Four identical control surfaces steer a drone, two ailerons and two on the tail, and each is closed by an upper and a lower half. This is the upper half, needed 240 times a year. Take the hinge line as datum. The surface is 900 mm long, its trailing edge lies 78 mm behind the hinge, and it swings 25° each way. A fixed spar stands 14 mm ahead of the hinge. Hinge arms 6.35 mm thick come in from the front at the middle and 375 mm to each side; each has a screw along the hinge line that must be reachable with a key once the surface is off. Ribs inside stand at most about 215 mm apart. The air load is about 40 N over the surface, outdoors from -15 to 50 °C.

A long, thin half shell at 240 a year suits vacuum forming in PC: one simple tool, then a router for the edges and openings. The shape is widest at the joint between the halves, so it lifts off the tool.

The nose is an arc of 11.5 mm radius about the hinge line. It therefore keeps the same 2.5 mm gap to the spar at every angle. Behind it the skin runs straight to the trailing edge, where the half is 0.6 mm deep. The wall is 0.8 mm, carried by the ribs.

Three windows are routed in the nose, each 62 mm long and starting 6 mm ahead of the hinge line. They let the arms in, and the extra length gives a key room to reach the hinge screw from the side.

CAD program (CadQuery, mm):

```python
"""Flap skin."""

import math
import cadquery as cq

RIM = 0.09  # half the glue line between two half shells
FLAP_WALL = 0.8
FLAP_CHORD = 78
FLAP_LENGTH = 900
FLAP_R = 11.5
FLAP_HINGES = (-375, 0, 375)
HINGE_WINDOW = (6, 31)


def sin(angle):
    return math.sin(math.radians(angle))


def cos(angle):
    return math.cos(math.radians(angle))


FLAP_WEDGE = math.degrees(math.asin(FLAP_R / (FLAP_CHORD + 5)))


def flap(inset, rear=-FLAP_CHORD):
    """A round nose on the hinge, and a wedge behind it."""
    radius = FLAP_R - inset
    thick = (radius + rear * sin(FLAP_WEDGE)) / cos(FLAP_WEDGE)
    x, z = -radius * sin(FLAP_WEDGE), radius * cos(FLAP_WEDGE)
    return (
        cq.Workplane("XZ")
        .moveTo(x, z)
        .threePointArc((radius, 0), (x, -z))
        .lineTo(rear, -thick)
        .lineTo(rear, thick)
        .close()
        .extrude(FLAP_LENGTH / 2, both=True)
    )


def flap_slots():
    """With the surface off, a hinge's screw and nut come out through the window in its nose."""
    x0, x1 = HINGE_WINDOW[0], FLAP_R + 8
    return (
        cq.Workplane("XY")
        .pushPoints([((x0 + x1) / 2, y) for y in FLAP_HINGES])
        .rect(x1 - x0, 2 * HINGE_WINDOW[1])
        .extrude(2 * FLAP_R, both=True)
        .edges("|Z")
        .fillet(2)
    )


lower_half = (
    cq.Workplane("XY")
    .box(4 * FLAP_CHORD, 2 * FLAP_LENGTH, FLAP_CHORD, centered=(True, True, False))
    .translate((0, 0, RIM - FLAP_CHORD))
)

result = (
    flap(0)
    .cut(flap(FLAP_WALL, -(FLAP_R - FLAP_WALL) / sin(FLAP_WEDGE) + 0.3))
    .cut(lower_half)
    .cut(flap_slots())
)
```
